- Encloses a drone's radio module under the hull's flat aluminium deck.
- Datum: centre of the housing's place on the deck's underside; x across, y rearward, z up, in mm.
- The deck offers a land 96 x 50 there. M3 threads lie above it at (-43, ±20.5), (26, -20.5) and (43, 20.5).
- Leads come through a grommet at (6, -3), flange 14 across.
- Radio: body 60 x 30 x 9, centred at x = -4, on a foot with two M3 holes 68 apart. It gives off up to 5 W.
- Front face: an M8 panel socket, 8 deep behind its flange, and two openings of at least 11 x 3, each closed by a pressed-in soft plug.
- A payload hangs behind; nothing limits the height down to z = -30.
- Rain and dust, IP54, -20 to 45 °C.
- 150 a year.

Five watts in a sealed box must leave through its walls. I mill the housing from 6061 and anodise it; the radio sits on its 2.5 mm floor, which gives the heat to the air below. A casting tool would not pay at 150 a year.

The outside is 96 x 50 x 23 mm. Inside, the room is 20.5 mm deep, which leaves space for plugs and bends above the 9 mm radio. Walls are 3 mm. The room narrows to 32 mm between the two screws at x = -43 and to 38 mm beside each of the others, so each keeps metal round it, and widens elsewhere. Inside corners of 4.2 mm suit an 8 mm cutter.

Countersunk M3 screws pass up through the full height. A rebate 1.5 mm wide and 2 mm deep round the room takes a foam gasket, inside the screws.

Two 3 mm holes in the floor take clinched studs for the radio. Each plugged opening is 14 x 4 mm for 2 mm, then 11 x 3, so a plug stops on the step.

CAD program (build123d, mm):

```python
"""Radio housing. The box under the hull's deck; z = 0 lies against the deck's underside."""

import math
from build123d import *

CLEAR = {2: 2.4, 3: 3.4, 4: 4.5}
SINK_D = {3: 6.72, 4: 8.96}  # ISO 10642
STUD_D = 3
GROOVE_DEPTH = 2
CHIN_W = 96
CHIN_L = 50
CHIN_H = 23
BOX_CORNER = 3
CHIN_WALL, CHIN_FLOOR, CHIN_LEDGE, ROOM_BOSS, ROOM_CORNER = 3, 2.5, 1.5, 4.5, 4.2
CHIN_SCREWS = [(-43, -20.5), (26, -20.5), (-43, 20.5), (43, 20.5)]
PORTS_X = (-25, 11)
PORT_Z = -5.5
PORT_SIZE = (14, 4)
PORT_SEAT, PORT_THROAT = 2, (11, 3)  # a plug stops on this step
DIMPLE_X, DIMPLE_D, DIMPLE_DEPTH = -13.5, 2.5, 1
SERVICE_AT, SOCKET_THREAD = (38, -13), 8  # M8 x 1 circular socket
RADIO_X, RADIO_SCREWS = -4, 68
DOWN = (Align.CENTER, Align.CENTER, Align.MAX)


def sin(degrees):
    return math.sin(math.radians(degrees))


def cos(degrees):
    return math.cos(math.radians(degrees))


def turned(angle, u, v=0):
    return (u * cos(angle) - v * sin(angle), u * sin(angle) + v * cos(angle))


def wall(angle, distance):
    """An upright plane that faces outward at that bearing; its y is the height."""
    return Plane((*turned(angle, distance), 0), x_dir=(*turned(angle, 0, 1), 0), z_dir=(*turned(angle, 1), 0))


def from_below(x, y, z):
    return Pos(x, y, z) * Rot(180, 0, 0)


def drill(places, d, depth):
    with Locations(*places):
        Cylinder(d / 2, depth, align=DOWN, mode=Mode.SUBTRACT)


def countersink(places, depth, d=3):
    drill(places, CLEAR[d], depth)
    with Locations(*places):
        Cone(d / 2, SINK_D[d] / 2, (SINK_D[d] - d) / 2, align=DOWN, mode=Mode.SUBTRACT)


def chamber(width, length, screws, more=0):
    """A milled room that leaves a boss round each screw at its front and rear wall."""
    half, waist, corner = width / 2 - CHIN_WALL, max(y for x, y in screws) - ROOM_BOSS, ROOM_CORNER + more
    with BuildSketch() as room:
        RectangleRounded(2 * (half + more), 2 * (waist + more), corner)
        for side in (-1, 1):
            stations = sorted(x for x, y in screws if side * y > 0)
            for x0, x1 in zip([-half, *(x + ROOM_BOSS for x in stations)], [*(x - ROOM_BOSS for x in stations), half]):
                if x1 - x0 > 2 * ROOM_CORNER:
                    with Locations(((x0 + x1) / 2, side * (length / 2 - CHIN_WALL) / 2)):
                        RectangleRounded(x1 - x0 + 2 * more, length / 2 - CHIN_WALL + 2 * more, corner)
    return room.sketch


def chin_room(more=0):
    return chamber(CHIN_W, CHIN_L, CHIN_SCREWS, more)


RADIO_HOLES = [(RADIO_X + s * RADIO_SCREWS / 2, 0) for s in (-1, 1)]

front = wall(-90, CHIN_L / 2)
with BuildPart() as housing:
    with BuildSketch():
        RectangleRounded(CHIN_W, CHIN_L, BOX_CORNER)
    extrude(amount=-CHIN_H)
    extrude(chin_room(), amount=CHIN_FLOOR - CHIN_H, mode=Mode.SUBTRACT)
    extrude(chin_room(CHIN_LEDGE), amount=-GROOVE_DEPTH, mode=Mode.SUBTRACT)  # for the gasket
    countersink([from_below(x, y, -CHIN_H) for x, y in CHIN_SCREWS], CHIN_H)
    drill([from_below(x, y, -CHIN_H) for x, y in RADIO_HOLES], STUD_D, CHIN_FLOOR)
    with BuildSketch(front):
        with Locations(*[(x, PORT_Z) for x in PORTS_X]):
            SlotOverall(*PORT_THROAT)
        with Locations(SERVICE_AT):
            Circle(SOCKET_THREAD / 2)
    extrude(amount=-CHIN_WALL - 1, mode=Mode.SUBTRACT)
    with BuildSketch(front):
        with Locations(*[(x, PORT_Z) for x in PORTS_X]):
            SlotOverall(*PORT_SIZE)
    extrude(amount=-PORT_SEAT, mode=Mode.SUBTRACT)
    drill([front.location * Pos(DIMPLE_X, PORT_Z)], DIMPLE_D, DIMPLE_DEPTH)

result = housing.part
```
